Eight of these a year. The part is a bulkhead that ties a walking robot's body together: belly plate below, deck 100 mm above, side walls 131 mm apart. Take the datum at the centreline on the belly plate.

M3 screws arrive from below at x = ±40, from above at ±51, and through both side walls at heights 18 and 76. An equipment tray 86 mm wide is lowered in from above. Its underside rests at height 60, with M3 screws at x = ±39. A battery 70 wide and 28 high must then slide lengthwise over that tray, and cables run through below it. A cloth tag hangs from an M3 screw at x = 62, height 64.

A foot puts 65 N into the deck 75 mm outside a side wall. In upright walking, on three feet at a time, it stands up to 33 mm further out than that, which makes a moment of 7.0 N m on the box.

Screws come from all four sides, so this is a plate with threaded edges: 6 mm 6061, laser-cut, then drilled and tapped M3. Everything else is opening.

Posts and bottom bar are 7 mm wide, and the threads go right through them, which makes tapping simple. A 6 mm crossbar has its top at height 60 and carries the tray. Below it a window 117 × 47 mm passes the cables.

The top is open over 88 mm, 1 mm wider than the tray on each side, so the tray drops in and the battery slides through. What remains there is an ear at each corner with the deck's thread at ±51. The deck, once screwed down, closes the frame. The 7.0 N m then becomes a couple of 70 N between the two plates, 100 mm apart.

The part in OpenSCAD (millimetres):

```openscad
// Cross frame, drawn lying flat: y is the height above the belly plate, z the thickness.

$fn = 96;
eps = 0.01;

PLATE = 3;
FRAME_T = 6;
BODY_DEPTH = 106;
FRAME_H = BODY_DEPTH - 2 * PLATE;
WINDOW_R = 3;
INSIDE_Y = 65.5;
CROSS_SCREWS = [18, 76];  // heights above the belly plate
POST = 7;
CROSSBAR = 6;
SHELF_H = 60;
EAR_Y = 44;
EAR_R = 1.5;
CROSS_TOP_Y = 51;
CROSS_FOOT_Y = 40;
TRAY_SCREW_Y = 39;
TAG_AT = [INSIDE_Y - POST / 2, 64];
TAP_D = 3;

module tap(depth) {
    translate([0, 0, -eps])
        cylinder(d = TAP_D, h = depth + 2 * eps);
}

module cross_taps() {
    for (s = [-1, 1]) {
        translate([s * CROSS_TOP_Y, FRAME_H, FRAME_T / 2]) rotate([90, 0, 0]) tap(POST);
        translate([s * TRAY_SCREW_Y, SHELF_H, FRAME_T / 2]) rotate([90, 0, 0]) tap(CROSSBAR);
        translate([s * CROSS_FOOT_Y, 0, FRAME_T / 2]) rotate([-90, 0, 0]) tap(POST);
        for (y = CROSS_SCREWS)
            translate([s * INSIDE_Y, y, FRAME_T / 2]) rotate([0, -s * 90, 0]) tap(POST);
    }
    translate(TAG_AT) tap(FRAME_T);
}

module window(bottom, top) {
    translate([0, (bottom + top) / 2])
        offset(r = WINDOW_R)
            square([2 * (INSIDE_Y - POST - WINDOW_R), top - bottom - 2 * WINDOW_R], center = true);
}

module cross_frame_outline() {
    difference() {
        translate([-INSIDE_Y, 0]) square([2 * INSIDE_Y, FRAME_H]);
        window(POST, SHELF_H - CROSSBAR);
        window(SHELF_H, FRAME_H - POST);
        // open at the top: the trays drop in, and the pack slides through
        translate([0, FRAME_H])
            square([2 * (EAR_Y + EAR_R), 3 * POST], center = true);
    }
    // rounded ends of the ears
    for (s = [-1, 1])
        hull()
            for (y = [FRAME_H - POST + EAR_R, FRAME_H - EAR_R])
                translate([s * (EAR_Y + EAR_R), y]) circle(r = EAR_R);
}

difference() {
    linear_extrude(height = FRAME_T) cross_frame_outline();
    cross_taps();
}
```
